Two swivel castors carry the front of a glazing trolley, and this part joins them to the leg. Take the midpoint between their pivots as datum.

The pivots are 150 mm to each side. Each castor has a 100 × 85 mm top plate, long side across the trolley, with M8 bolts at 80 × 60 mm. Its wheel touches the floor 36 mm off the pivot, in any direction, and pushes up with at most 1.45 kN.

Under the middle lies a 40 mm square steel crossbar, 140 mm long, level with the castor plates' tops. The 40 mm wide leg joins it from behind. A steel rib 5 mm thick will stand on top along the centreline, 25 mm high over the crossbar and falling to 8 mm near the ends.

Glass is lowered past 75 mm ahead of the pivots. Outdoor use, 150 a year.

The castor plates and the crossbar share one level, so a single flat plate on top joins them. It is laser-cut from 5 mm S355, 404 × 90 mm, with eight 9 mm holes for the castors' bolts. Its front edge is 45 mm ahead of the pivots, leaving 30 mm to the passing glass.

The worst load comes with a castor turned outwards: 1.45 kN acts 116 mm beyond the crossbar's end, giving 168 N m. The plate is about 78 mm wide there and alone would see over 500 MPa. Together with the rib the section has about 1.2 cm³ and sees 140 MPa, so the plate depends on the rib being welded along it.

The front edge is waisted between the castors, down to a width of 73 mm. The plate is zinc-plated after welding.

CAD program (CadQuery, mm):

```python
"""Castor beam."""

import cadquery as cq

BEAM = (40, 40, 3)  # leg and crossbar
BEAM_HALF = BEAM[0] / 2
CLEAR = {5: 5.5, 6: 6.6, 8: 9, 10: 11}  # clearance holes, ISO 273
CASTOR_X = 150
CASTOR_HOLES = (80, 60)
CASTOR_BEAM = (400, 90, 5)
CROSSBAR_L = 140

x, y, waist = CASTOR_BEAM[0] / 2 + 2, CASTOR_BEAM[1] / 2, BEAM_HALF + 8
beam = (
    cq.Workplane("XY")
    .polyline([
        (-x, -y),
        (x, -y),
        (x, y),
        (CASTOR_X - 55, y),
        (CROSSBAR_L / 2 - 10, waist),
        (10 - CROSSBAR_L / 2, waist),
        (55 - CASTOR_X, y),
        (-x, y),
    ])
    .close()
    .extrude(CASTOR_BEAM[2])
    .edges("|Z")
    .fillet(8)
    .faces(">Z")
    .workplane(origin=(0, 0, 0))
    .pushPoints([(-CASTOR_X, 0), (CASTOR_X, 0)])
    .rect(*CASTOR_HOLES, forConstruction=True)
    .vertices()
    .hole(CLEAR[8])  # castor plate 100 x 85
)

result = beam
```
